- Job: the threaded end of a clamp. Four long M6 bolts draw an electric motor onto a round housing, and this part lies behind the housing's flange and takes their threads.
- Datum: the rear face of the flange, on the drive's axis.
- Housing: flange 98 mm across; behind it a plain body 78 mm across, over which the part slides on.
- Bolts: stainless steel, put in with medium thread lock, on the corners of a 92 mm square, parallel to the axis. Their tips reach 8 mm past the datum.
- Each bolt is tightened to 5 N m, about 4.2 kN.
- It must stay in place by itself when the motor is off.
- Room: it must slide over a saddle whose top lies 59.5 mm below the axis.
- Damp, salty air.
- 100 a year.

The bolts pass outside the flange, so each corner of this part is a short cantilever. From the flange's edge at 49 mm radius to the bolt at 65 mm is 16 mm: 4.2 kN × 16 mm = 67 N m. The corner is about 60 mm wide there. At 12 mm thickness that gives 6 × 67,000/(60 × 12²) = 47 MPa.

The weakest place is the middle of each side, where only 16.7 mm is left beside the bore. A cut across two opposite sides carries the pull of two bolts, on a lever of 16/√2 = 11.3 mm: 2 × 4.2 kN × 11.3 mm = 95 N m, or 48 N m a side. That gives 6 × 48,000/(16.7 × 12²) = 120 MPa. If the flange bears evenly all round, and not mostly under the corners, the lever is 14.8 mm and the stress 155 MPa. 5052-H32 yields at about 190 MPa, so 12 mm holds, but with no great margin. At 6 mm it would be four times as much, far past the yield point.

So it is a 12 mm plate, laser-cut, with the four holes tapped M6 right through in a jig. The bolts fill 8 mm of thread, and the rest is spare length.

The outline is a 112 mm square with 10 mm corners, which leaves 10 mm from bolt centre to edge and clears the saddle by 3.5 mm. The 78.6 mm bore slides over the housing with 0.3 mm all round. Adhesive keeps it on the flange. Anodising keeps the salt off, with the threads masked. There the thread lock must seal the bare aluminium, which would otherwise corrode against the stainless bolts. It doesn't seal the last 4 mm of each hole, past the bolt's tip, so that is filled with waterproof grease once the thread lock has set.

The part in CadQuery (millimetres):

```python
"""Bell collar. Lies behind the bell housing's flange, and takes the threads of the four long bolts."""

import cadquery as cq

BELL_D = 78
TIE_PITCH = 92
TIE_EDGE = 10
COLLAR = 12


def tie_plate(bore, thickness):
    side = TIE_PITCH + 2 * TIE_EDGE
    return (
        cq.Workplane("XY")
        .rect(side, side)
        .extrude(thickness)
        .edges("|Z")
        .fillet(TIE_EDGE)
        .faces(">Z")
        .workplane(origin=(0, 0, thickness))
        .hole(bore)
    )


result = (
    tie_plate(BELL_D + 0.6, COLLAR)
    .faces(">Z")
    .workplane(origin=(0, 0, COLLAR))
    .rarray(TIE_PITCH, TIE_PITCH, 2, 2)
    .hole(6)  # M6
)
```
